This closes the back of a benchtop analyser and must come off for fuses, board and supply. It carries the mains inlet and an 80 mm fan; pushing in the mains plug loads it with about 50 N.

Seen with x from the middle, positive toward the inlet's side, and z from the bench, in mm:
- Side plates' inner faces: x = ±295. Floor underside: z = 20. A bottle shelf's lip lies over the top edge at z = 330.5.
- Corner posts with M4 threads: x = ±284, z = 55, 185 and 315.
- A floor tab with hose outlets stands in the panel's plane, x = -273 to -190, up to z = 60. It stays when the panel comes off.
- C14 inlet: centre (235, 100), body 27.3 × 47.3, M3 screws 40 apart across.
- Fan: centre (120, 150), holes on a 71.5 square.
- 9-pin socket: centre (35, 39.9), 30.8 × 12.5.
- Earth stud M4: (190, 70).

Cooling air must also enter near x = -120. Fingers must stay out. Yearly need: 150.

Everything that mates with this panel lies in one plane, so it stays a flat laser-cut sheet with no folds. It is 1.5 mm steel, powder coated, 589.4 × 310 mm. That leaves 0.3 mm at each side plate and 0.5 mm under the shelf's lip. The earth stud's hole, and a 12 mm circle round it on the inner face, must be masked from the powder, or the coat can insulate the earth tag.

Six screws into the corner posts hold it. The lower edge is notched 0.5 mm clear round the outlet tab, so the hoses stay connected when the panel comes off.

The fan blows through nine upright slots, 5 mm wide at 8 mm pitch, within a 76 mm circle: about 2,760 mm² open. Twelve slots of 60 × 5 mm let air in, about 3,500 mm², so the inlet doesn't throttle the fan. A 12 mm test finger can't enter a 5 mm slot.

The mains inlet's screws go into clinch nuts, so they need no spanner behind the panel.

CAD program (CadQuery, mm):

```python
"""Rear panel. Comes off from behind, for the fuses, the board and the supply."""

import math
import cadquery as cq

SIDES = (-1, 1)
CLEAR = {2: 2.4, 2.5: 2.9, 3: 3.4, 4: 4.5, 5: 5.5, 6: 6.6, 8: 9}  # ISO 273 medium
CLINCH_HOLE = {2.5: 4.2, 3: 4.2, 4: 5.4, 5: 6.4, 6: 8.7}
INNER = 295  # half the width between the walls
DEPTH = 600
SHEET, HEAVY = 1.5, 2
FLANGE_HOLE = 11
PANEL_HALF = INNER - 0.3
FOOT_H = 20
REAR_TOP = 330
REAR_POST_Z = 185
REAR_SCREW_PITCH = 130
BOARD_T = 1.6
BOARD_AT = (-50, 523)
BOARD_LIFT = 10
PORT_X = 85
INLET_AT, FAN_AT, FAN_PITCH = (235, 100), (120, 150), 71.5
OUTLET_TAB_X = (-273, -190)
OUTLET_TAB_TOP = 60
REAR_EARTH_AT = (190, 70)

BOARD_Z = FOOT_H + HEAVY + BOARD_LIFT
REAR_SEATS = [(side * (INNER - FLANGE_HOLE), REAR_POST_Z + k * REAR_SCREW_PITCH) for side in SIDES for k in (-1, 0, 1)]
INLET_SEATS = [(INLET_AT[0] + side * 20, INLET_AT[1]) for side in SIDES]
FAN_SEATS = [(FAN_AT[0] + i * FAN_PITCH / 2, FAN_AT[1] + j * FAN_PITCH / 2) for i in SIDES for j in SIDES]


def window(at, width, height):
    """A cutter for a rectangular opening with rounded corners."""
    return (
        cq.Workplane("XZ", origin=(at[0], DEPTH, at[1]))
        .rect(width, height)
        .extrude(SHEET)
        .edges("|Y")
        .fillet(1)
    )


panel = (
    cq.Workplane("XZ", origin=(0, DEPTH, 0))
    .pushPoints([(0, (FOOT_H + REAR_TOP) / 2)])
    .rect(2 * PANEL_HALF, REAR_TOP - FOOT_H)
    .extrude(SHEET)
    # clears the outlets' tab
    .pushPoints([(sum(OUTLET_TAB_X) / 2, OUTLET_TAB_TOP / 2 + 0.5)])
    .rect(OUTLET_TAB_X[1] - OUTLET_TAB_X[0] + 1, OUTLET_TAB_TOP)
    .cutBlind(SHEET)
    .cut(window(INLET_AT, 27.9, 47.9))  # IEC 60320 C14 inlet
    .cut(window((BOARD_AT[0] + PORT_X, BOARD_Z + BOARD_T + 6.3), 32, 14))  # 9-pin D-sub
)

for k in range(-4, 5):  # the fan's grille
    panel = (
        panel.pushPoints([(FAN_AT[0] + 8 * k, FAN_AT[1])])
        .slot2D(round(2 * math.sqrt(38**2 - (8 * k) ** 2)), 5, 90)
        .cutBlind(SHEET)
    )

panel = (
    panel
    # air inlet
    .pushPoints([(-FAN_AT[0] + 10 * (i - 5.5), FAN_AT[1]) for i in range(12)])
    .slot2D(60, 5, 90)
    .cutBlind(SHEET)
    .pushPoints(INLET_SEATS)
    .circle(CLINCH_HOLE[3] / 2)
    .cutBlind(SHEET)
    .pushPoints(FAN_SEATS + REAR_SEATS)
    .circle(CLEAR[4] / 2)
    .cutBlind(SHEET)
    # earth stud
    .pushPoints([REAR_EARTH_AT])
    .circle(4 / 2)
    .cutBlind(SHEET)
)

result = panel
```
